The slotted table of a training station is 350 mm wide and made of strips laid side by side. This strip carries the column of the handling axis.

Datum: middle of the strip's near edge, top face; x right, y away.

- Covers y = 0 to 175. Its top is flush with the next strip, 17 mm above the supporting rails.
- Grooves along x for M5 nuts: 8 mm mouth, 25 mm pitch, first at y = 12.5, in line with existing accessories.
- Rails underneath are 3 mm thick, with M5 screws from below at x = ±160, y = 25 and 150.
- The column's foot, 40 × 120 mm, is centred at (106, 87.5). Its four screws sit in the grooves at y = 37.5 and 137.5 and pull up to 400 N each.
- Two 5 mm cables pass down on each side of the foot, at x = 76.5 and 135.5, y = 87.5.
- 100 a year; bare hands touch it.

Seven identical grooves running the full width are a job for an extruded profile, sawn to 350 mm. In 6063-T6 it extrudes cleanly, with a smooth surface for bare hands. The sawn ends are another matter: they form the table's sides, and the saw leaves their edges sharp. Each end is therefore chamfered by 0.5 mm all round, groove mouths included.

Each groove opens from its 8 mm mouth to 16.5 mm under 2.1 mm lips, and is 8.5 mm deep. A nut at 400 N puts 200 N on each lip. Another 8.5 mm of solid floor remains below.

The rail screws fall midway between grooves, where an 8.5 mm wide rib runs the full height. Their M5 threads can therefore go 10.5 mm deep from below, deeper than the floor alone would allow.

The two cable holes are 15 mm, room for a pair of 5 mm cables and a bush. They are centred on the groove at y = 87.5 and are narrower than its inner width, so they cut lips and floor but leave the ribs whole. They start 2 mm outside the column's foot.

CAD program (build123d, mm):

```python
"""Column section."""

from build123d import *

PITCH = {2: 0.4, 3: 0.5, 4: 0.7, 5: 0.8, 8: 1.25, 10: 1.5}
PLATE_W = 350
PLATE_T = 17
SECTION_L = 175
EDGE_BREAK = 0.5  # all round both sawn ends
SLOT_PITCH, SLOT_W, SLOT_LIP, SLOT_ROOM, SLOT_DEEP = 25, 8, 2.1, 16.5, 8.5
CABLE_HOLE, CABLE_HOLE_X = 15, 29.5  # diameter, and distance from the column's middle along x
PLATE_SCREW_X, PLATE_SCREW_Y = 160, (25, 150)
COLUMN_X = 106
COLUMN_Y = 87.5
BELOW = (Align.CENTER, Align.CENTER, Align.MAX)
CUT = Mode.SUBTRACT
WAYS = {"+x": (1, 0, 0), "-x": (-1, 0, 0), "+y": (0, 1, 0), "-y": (0, -1, 0), "+z": (0, 0, 1), "-z": (0, 0, -1)}


def facing(way, x=0, y=0, z=0):
    """A place whose z points that way."""
    return Plane((x, y, z), x_dir=(0, 0, 1) if "z" not in way else (1, 0, 0), z_dir=WAYS[way]).location


def pair(a):
    return (-a / 2, a / 2)


def drilled(d, depth):
    Cylinder(d / 2, depth, align=BELOW, mode=CUT)


def tapped(d, depth):
    """A blind thread, and the core hole under it."""
    drilled(d, depth)
    drilled(d - PITCH[d], depth + 2 * PITCH[d])


def tee_slot(floor, deep):
    """The outline of a slot for hammer nuts, from a face at y = 0 downward."""
    half = [(SLOT_W / 2 + 0.8, 0), (SLOT_W / 2, -0.8), (SLOT_W / 2, -SLOT_LIP), (SLOT_ROOM / 2, -SLOT_LIP), (SLOT_ROOM / 2, -5.5), (floor / 2, -deep)]
    return half[::-1] + [(-x, y) for x, y in half]


def make_plate_section():
    with BuildPart() as section:
        with BuildSketch(Plane.YZ):
            Rectangle(SECTION_L, PLATE_T, align=(Align.MIN, Align.MAX))
            with Locations(*[((k + 0.5) * SLOT_PITCH, 0) for k in range(SECTION_L // SLOT_PITCH)]):
                Polygon(*tee_slot(11, SLOT_DEEP), align=None, mode=CUT)
        extrude(amount=PLATE_W / 2, both=True)
        ends = section.edges().group_by(Axis.X)
        chamfer(ends[0] + ends[-1], EDGE_BREAK)  # bare hands touch the sawn ends
        with Locations(*[facing("-z", x, y, -PLATE_T) for x in pair(2 * PLATE_SCREW_X) for y in PLATE_SCREW_Y]):
            tapped(5, 10.5)
    return section.part


with BuildPart() as section:
    add(make_plate_section())
    with Locations(*[(COLUMN_X + x, COLUMN_Y) for x in pair(2 * CABLE_HOLE_X)]):
        drilled(CABLE_HOLE, PLATE_T)

result = section.part
```
